- Job: at each wheel of a cart that runs inside a ring rail, carry two rollers that keep the cart on the rail.
- Datum: the wheel axle's centre on the fork leg's flat inboard face. x points radially out to the rail, z outboard.
- The axle's M12 end stands 37 out of that face toward −z. The leg also has a 6.6 hole at x = −55.
- Lip roller: 40 diameter, axis along z, on an M8 screw with a 22 spacer. It runs under a rail lip whose hidden face is at x = 126.
- Side roller: 60 diameter, axis along x, on an M8 stud 12 long. Its tread starts 3.5 from the stud's shoulder. It faces a rail flange at z = +21, from x = 191 to 213, with 1.5 play.
- Load: 300 N sideways on the side roller; the lip roller works only if the corner lifts.
- Indoors; 4 a year.

Both rollers can hang on one straight bar, so the arm is 6061-T6 flat bar, 40 × 20, sawn to 258 and drilled. It uses what the fork already offers: a 12.2 hole goes over the axle end, under its own nut, and a 6.6 hole at x = −55 stops it turning. At 20 thick it leaves 17 of the axle's thread for the nut.

The lip roller's hole is at 126 + 20 = 146. The side roller screws into the end face, tapped M8 and 15 deep. That face is at x = 188, so the tread starts at 191.5, just on the flange. The thread's axis is at z = −10.5, which puts the roller's edge at 19.5 and leaves the 1.5 play.

The side load acts 197 from the axle: 300 × 0.197 = 59 N m. At the axle hole 27.8 × 20 remains, so the stress is 32 MPa, far below the alloy's yield.

CAD program (CadQuery, mm):

```python
"""Roller arm."""

import cadquery as cq

RAIL_R = 800
GROOVE_IN = 806
RAIL_FLANGE_R = 871
SPACER_BORE = 8.5
TYRE_R = 120
TYRE_W = 50
AXLE_R = RAIL_R - TYRE_R
FORK_IN = -42
FORK_T = 4
ARM_W, ARM_T, ARM_FROM, ARM_TO, ARM_SCREW = 40, 20, -70, RAIL_FLANGE_R - AXLE_R - 3, 55  # the arm's end sets the side roller's tread on the rail's flange
HOLD_D = 40
SIDE_D = 60
SIDE_PLAY = 1.5
HOLD_X = GROOVE_IN + HOLD_D / 2 - AXLE_R
SIDE_Z = -TYRE_W / 2 - SIDE_PLAY - SIDE_D / 2 - FORK_IN + FORK_T
CORE_D = 6.8
CLEAR = {3: 3.4, 4: 4.5, 5: 5.5, 6: 6.6, 8: 9}

arm = (
    cq.Workplane("XY", origin=(ARM_FROM, 0, -ARM_T))
    .box(ARM_TO - ARM_FROM, ARM_W, ARM_T, centered=(False, True, False))
    .copyWorkplane(cq.Workplane("XY"))
)
for d, x in ((12.2, 0), (CLEAR[6], -ARM_SCREW), (SPACER_BORE, HOLD_X)):
    arm = arm.moveTo(x, 0).hole(d)
arm = (
    arm.copyWorkplane(cq.Workplane("YZ", origin=(ARM_TO, 0, SIDE_Z)))
    .moveTo(0, 0).hole(8, 15)
    .moveTo(0, 0).hole(CORE_D, 18)
)

result = arm
```
